Two of these plates turn one shell of a hydraulic grab; that makes 400 a year. Take the hinge axis as the origin, x outward and z up.

A 40 mm hinge pin sits at the origin. The cylinder's 40 mm pin is at (−36, 62.4) and loads each plate with 42 kN. A timing link's 40 mm pin is at (7.2, −68.6) and brings 55 kN either way when one shell is blocked. Each of these two pins has a keeper with an M10 bolt, at (10.5, 68.9) and (45.7, −41.7).

The torque goes into the shell's S355 cross tube, 76.2 mm in diameter at (70, 52). The shell's skin can help; its inner face has a 310 mm radius about (76, −150). Across the plate there is 18.5 mm between moving neighbours, and each side needs about 1 mm free. The finished shell is too tall for our boring head.

Three pins, a tube and a skin have to be joined in one plane, so this is a single plate. It is 15.9 mm S355, laser cut, which fits the 18.5 mm gap and welds readily to the tube.

The eyes round the two outer pins have a 40 mm radius. That leaves 20 mm of wall each side of the bore, and the link's 55 kN gives 55,000 / (2 × 20 × 15.9) = 86 N/mm² there. The tube passes through a 76.6 mm hole, 29 mm clear of the hinge bore.

Beyond the tube the plate runs on as an arm to the skin, so that the tube doesn't carry all the torque. A tapered window turns the arm into a tie and a strut and saves mass. The upper edge dips in a 200 mm radius but leaves room for a fillet over the tube.

Since the welded shell can't be bored, the three pin bores are finished in the loose plate, with 1 mm lead-ins. Mandrels through them hold the line during welding.

The part in build123d (millimetres):

```python
"""Right lever, drawn flat: the hinge axis is z, x points outward, and y is the brief's z, which points up."""

from math import asin, atan2, cos, degrees, dist, radians, sin
from build123d import *

T8 = 7.94
T16 = 15.88
LEAD_IN = 1.0  # chamfer at bores and ends
WELD_PLAY = 0.4  # on the diameter, where a round piece is welded into a cut hole
HINGE_X, HINGE_Z = 200, 350
HINGE_D = 40
LEVER_PIN_D = 40
TUBE_AT = (70, 52)
TUBE_BOSS_D = 76.2
BACK_AT, BACK_R, BACK_ANGLE, ROOT_FLAT = (76, -150), 320, 60, 86
SKIN_INSET = 2
RIB_END_DEPTH = 20
LEVER_R = 72
LEVER_ANGLE = 120
LEVER_EYE_R = 40
ARM_END_ANGLE, ARM_TOP_ANGLE = 54, 58  # each lever runs on to the skin, and spares the tube much of its torque
ARM_DIP_AT, ARM_DIP_R, ARM_CROOK_AT, ARM_CROOK_R = (70, 300), 200, (130, -75), 75  # the dip leaves room for the fillets over the tube's boss
ARM_WINDOW = (((141, 67), 23), ((205, 93), 10))  # centre and radius of each end; it leaves the arm a tie and a strut
LOWER_R, LOWER_ANGLE = 69, -84  # the arm under the right hinge keeps both shells in step
UPPER_FLAG_ANGLE, LOWER_FLAG_ANGLE = 8, 35
FLAG_PITCH = 47


def polar(radius, angle, about=(0, 0)):
    return about[0] + radius * cos(radians(angle)), about[1] + radius * sin(radians(angle))


SKIN_R = BACK_R - SKIN_INSET
SKIN_ROOT = ROOT_FLAT - SKIN_INSET
UPPER_PIN, LOWER_PIN = polar(LEVER_R, LEVER_ANGLE), polar(LOWER_R, LOWER_ANGLE)
UPPER_KEEPER, LOWER_KEEPER = polar(FLAG_PITCH, UPPER_FLAG_ANGLE, UPPER_PIN), polar(FLAG_PITCH, LOWER_FLAG_ANGLE, LOWER_PIN)


def outline(*corners):
    """A face drawn anticlockwise round (centre, radius) corners with tangent lines: radius 0 is sharp, a negative one hollow."""
    ways = []
    for (a, ra), (b, rb) in zip(corners, corners[1:] + corners[:1]):
        ways.append(degrees(atan2(b[1] - a[1], b[0] - a[0]) - asin((rb - ra) / dist(a, b))))
    with BuildSketch() as sketch:
        with BuildLine():
            for k, (at, r) in enumerate(corners):
                come, go = ways[k - 1], ways[k]
                turn = (go - come) % 360 - 360 * (r < 0)
                if r:
                    ThreePointArc(*(polar(r, come + f * turn - 90, at) for f in (0, 0.5, 1)))
                to, r_to = corners[(k + 1) % len(corners)]
                Line(polar(r, go - 90, at), polar(r_to, go - 90, to))
        make_face()
    return sketch.sketch


def half_section(*points):
    """The half section of a turned piece from (diameter, z) points, ready to revolve about z."""
    with BuildSketch(Plane.XZ) as sketch:
        with BuildLine():
            Polyline([(d / 2, z) for d, z in points], close=True)
        make_face()
    return sketch.sketch


def bores(places, d, depth, lead_in=LEAD_IN):
    """What a boring bar takes out of a plate: pin bores with a lead-in at both mouths."""
    with BuildPart() as one:
        revolve(half_section((0, 0), (d + 2 * lead_in, 0), (d, lead_in), (d, depth - lead_in), (d + 2 * lead_in, depth), (0, depth)), Axis.Z)
    return [Pos(*at) * one.part for at in places]


def root_point(radius, flat):
    """The upper end of the straight that follows the shell's back at that radius."""
    return polar(flat, BACK_ANGLE + 90, polar(radius, BACK_ANGLE, BACK_AT))


def under_skin():
    """The room inside the skin: the plate is trimmed to it."""
    inner = SKIN_R - T8
    return outline(((-HINGE_X, -HINGE_Z), 0), ((BACK_AT[0] + inner, -HINGE_Z), 0), (BACK_AT, inner), (root_point(inner, 4 * SKIN_ROOT), 0))


def rib_end(angle):
    """The two corners of a rib's end that stands square to the skin at that angle."""
    return [(polar(SKIN_R - T8 + way * RIB_END_DEPTH, angle, BACK_AT), 0) for way in (-1, 1)]


underside = [(LOWER_PIN, LEVER_EYE_R), (ARM_CROOK_AT, -ARM_CROOK_R)]
upper_eye_r = LEVER_EYE_R
pins = [UPPER_PIN, LOWER_PIN]
keepers = [UPPER_KEEPER, LOWER_KEEPER]

blank = outline(*underside, *rib_end(ARM_END_ANGLE), rib_end(ARM_TOP_ANGLE)[1], (ARM_DIP_AT, -ARM_DIP_R), (UPPER_PIN, upper_eye_r))
window = outline(*ARM_WINDOW)
with BuildPart() as part:
    with BuildSketch():
        add(blank)
        add(under_skin(), mode=Mode.INTERSECT)
        add(window, mode=Mode.SUBTRACT)
        with Locations(TUBE_AT):
            Circle((TUBE_BOSS_D + WELD_PLAY) / 2, mode=Mode.SUBTRACT)
        with Locations(keepers):
            Circle(10 / 2, mode=Mode.SUBTRACT)  # M10 thread for the keeper's bolt
    extrude(amount=T16)
    add(bores([(0, 0)], HINGE_D, T16) + bores(pins, LEVER_PIN_D, T16), mode=Mode.SUBTRACT)

result = part.part
```
